This piece closes the left side of a dispensing gantry's flat base and carries the left column. Measure y back from the nose and z up from the base plate's underside. Inside, it meets a 7.9 mm base plate with M4 threads at y 60, 230, 400 and 570, z 4, and a front profile with outline (14, 0), (14, 47), (0, 60), (0, 71), (55, 109.5), (72, 109.5) and M4 ports at (19, 7), (7, 65), (61, 102). A cover lies on it at z 107.9, with M3 screws at y 130, 400, 690; a back sheet meets it at y 708.5, with M3 screws at z 12 and 96. The column outside is centred on y 660, with M6 screws at y 638 and 682, z 25 and 85, and cables at (660, 55), in a rubber grommet made for a 22 mm hole in 10 mm plate. An end-stop hit brings 500 N sideways and 700 N up or down; the frame above takes the overturning. 150 a year.

The plate has to hold threads in its face for the column and in its edges for the covers, so thickness decides. I take 9.53 mm 6061-T6. An M6 screw gets 9.5 mm of thread, and an M3 in the edge keeps 3.3 mm of metal on each side. Folded sheet would need nuts at every one of these points.

The outline is laser-cut and follows the front profile, so the nose is closed flush. Holes in the face are milled, because the column's position depends on them. Two 4 mm dowels at y 638 and 682, z 55, set the column. They share the 700 N: 350 / 12.6 = 28 MPa of shear in each.

The M4 screws into base plate and front profile are counterbored from outside. With 5 mm left under the head, the recess is 4.5 mm deep and a 4 mm head lies below the surface. A 22 mm hole between the dowels passes the cables.

CAD program (CadQuery, mm):

```python
"""Left side."""

import math
import cadquery as cq

GA16 = 1.52
PLATE8 = 7.94
PLATE10 = 9.53
PITCH = {3: 0.5}
CLEAR = {4: 4.5}
COUNTERBORE = {4: 8}
PRESS = -0.02
BED_LIP = 41
BED_REAR = 59
BASE_D = 710
SIDE_H = PLATE8 + BED_REAR + BED_LIP
BASE_H = SIDE_H + GA16
SIDE_END = BASE_D - GA16
FASCIA_BACK = 14
FASCIA_STEP = 47
NOSE_Z = (60, 71)
FASCIA_ANGLE = 35
FASCIA_TOP_Y = (BASE_H - NOSE_Z[1]) / math.tan(math.radians(FASCIA_ANGLE))
LEDGE_Y = (72, 86)
# Hole positions in the side are (z, y)
FASCIA_PORTS = [(7, 19), (65, 7), (102, 61)]
FASCIA_OUTLINE = [(FASCIA_BACK, FASCIA_STEP), (0, NOSE_Z[0]), (0, NOSE_Z[1]), (FASCIA_TOP_Y, BASE_H)]
SIDE_SCREW_Y = (60, 230, 400, 570)
COVER_SCREW_Y = (130, 400, 690)
REAR_PANEL_SCREW_Z = (12, 96)
COLUMN_D = BED_LIP + BED_REAR
COLUMN_Y = BASE_D - COLUMN_D / 2
COLUMN_BOLTS = [(z, COLUMN_Y + y) for y in (-22, 22) for z in (25, 85)]
COLUMN_DOWELS = [(55, COLUMN_Y + y) for y in (-22, 22)]
COLUMN_CABLE = (55, COLUMN_Y)
SIDE_CABLE_D = 22


def tap(body, plane, origin, points, size, depth):
    """Blind threads, with the tap drill's run-out below them."""
    return (
        body.copyWorkplane(cq.Workplane(plane, origin=origin))
        .pushPoints(points)
        .hole(size, depth)
        .pushPoints(points)
        .hole(size - PITCH[size], depth + 3 * PITCH[size])
    )


SIDE_SCREWS = FASCIA_PORTS + [(PLATE8 / 2, y) for y in SIDE_SCREW_Y]
SIDE_SEAT = 5

# In the base's axes, with its inner face on x = 0.
side = (
    cq.Workplane("YZ")
    .polyline(
        FASCIA_OUTLINE
        + [(LEDGE_Y[0], BASE_H), (LEDGE_Y[0], SIDE_H), (SIDE_END, SIDE_H), (SIDE_END, -2), (FASCIA_BACK, -2)]
    )
    .close()
    .extrude(-PLATE10)
)

# Holes from the outer face
lead = 0.3
dowel_d = 4 + PRESS
side = (
    side.copyWorkplane(cq.Workplane("ZY", origin=(-PLATE10, 0, 0)))
    .pushPoints(SIDE_SCREWS)
    .cboreHole(CLEAR[4], COUNTERBORE[4], PLATE10 - SIDE_SEAT)
    .pushPoints(COLUMN_BOLTS)
    .hole(6)
    .pushPoints(COLUMN_DOWELS)
    .cskHole(dowel_d, dowel_d + 2 * lead, 90)
    .pushPoints([COLUMN_CABLE])
    .hole(SIDE_CABLE_D)
)

# Threads for the cover and the rear panel
side = tap(side, "XY", (-PLATE10 / 2, 0, SIDE_H), [(0, y) for y in COVER_SCREW_Y], 3, 8)
side = tap(side, "ZX", (-PLATE10 / 2, SIDE_END, 0), [(z, 0) for z in REAR_PANEL_SCREW_Z], 3, 8)

result = side
```
